Needed at 4,000 a year: the shaft of a drone's outrunner motor, which ties the spinning aluminium bell to two bearings. Take the bell's top face as zero and measure down. The bell's bore, 8 H6, runs from 0 to 7 mm, with a 0.5 mm chamfer at its upper mouth. Two 698 bearings (8 mm bore, 6 mm wide) sit at 7 to 13 and 20.5 to 26.5 mm. A DIN 471 circlip for 8 mm bears under the lower one, and free room ends at 29.5 mm. Above zero lies a propeller hub 6 mm thick with a 12.1 mm bore, which the shaft should centre. The propeller lifts the bell with up to 98 N at 6,650 rpm, and a bearing spring adds 25 N; the torque goes straight from bell to hub. The bell reaches 80 °C and must stay tight. The motor works in rain and spray.

Lift has to pass from the bell to the lower bearing. A head, 12 mm across and 2.5 mm high, lies on the bell's top face and takes the pull. The circlip passes it on at the other end. Its groove, 7.6 mm in diameter, has a shoulder of 4.9 mm², so 123 N presses with only 25 MPa. The same head centres the hub.

The seat in the bell is 8.03 h5, which is 0.015 to 0.030 mm tight in the H6 bore. Aluminium grows more than steel: 60 °C of heating loosens the fit by about 0.006 mm, so at least 0.009 mm remains. The bearing length is 8.004 mm. It needs at most a light press through the bell's bore before the tight part enters.

Stainless 420 resists the spray and can be hardened to 50 HRC. The shaft is turned in one chucking, hardened, then ground to these fits. It ends at 28.6 mm, clear of the room's limit.

The model, in CadQuery:

```python
"""Motor shaft, head up. The bell's top face, the brief's zero, lies at z = 41; a depth d in the brief is z = 41 - d."""

import cadquery as cq

LEAD_IN = 0.5
BASE_TOP = 34
SHAFT_D = 8
BEARING_Z = (14.5, 28)
SHAFT_END, SHAFT_HEAD, CIRCLIP_GROOVE = 12.4, (12, 2.5), (7.6, 0.9)  # DIN 471 8 x 0.8
JOURNAL_D, SHAFT_SEAT_D = SHAFT_D + 0.004, SHAFT_D + 0.03  # k5 in the bearings, pressed into the bell
BELL_TOP = 41


def motor_shaft_profile():
    r, tight, (head, high), (groove, wide) = JOURNAL_D / 2, SHAFT_SEAT_D / 2, SHAFT_HEAD, CIRCLIP_GROOVE
    return [
        (0, SHAFT_END),
        (r - 0.3, SHAFT_END),
        (r, SHAFT_END + 0.3),
        (r, BEARING_Z[0] - wide),
        (groove / 2, BEARING_Z[0] - wide),
        (groove / 2, BEARING_Z[0]),
        (r, BEARING_Z[0]),
        (r, BASE_TOP),
        (tight, BASE_TOP + LEAD_IN),
        (tight, BELL_TOP),
        (head / 2, BELL_TOP),
        (head / 2, BELL_TOP + high),
        (0, BELL_TOP + high),
    ]


shaft = (
    cq.Workplane("XZ")
    .polyline(motor_shaft_profile())
    .close()
    .revolve(360, (0, 0, 0), (0, 1, 0))
)

result = shaft
```
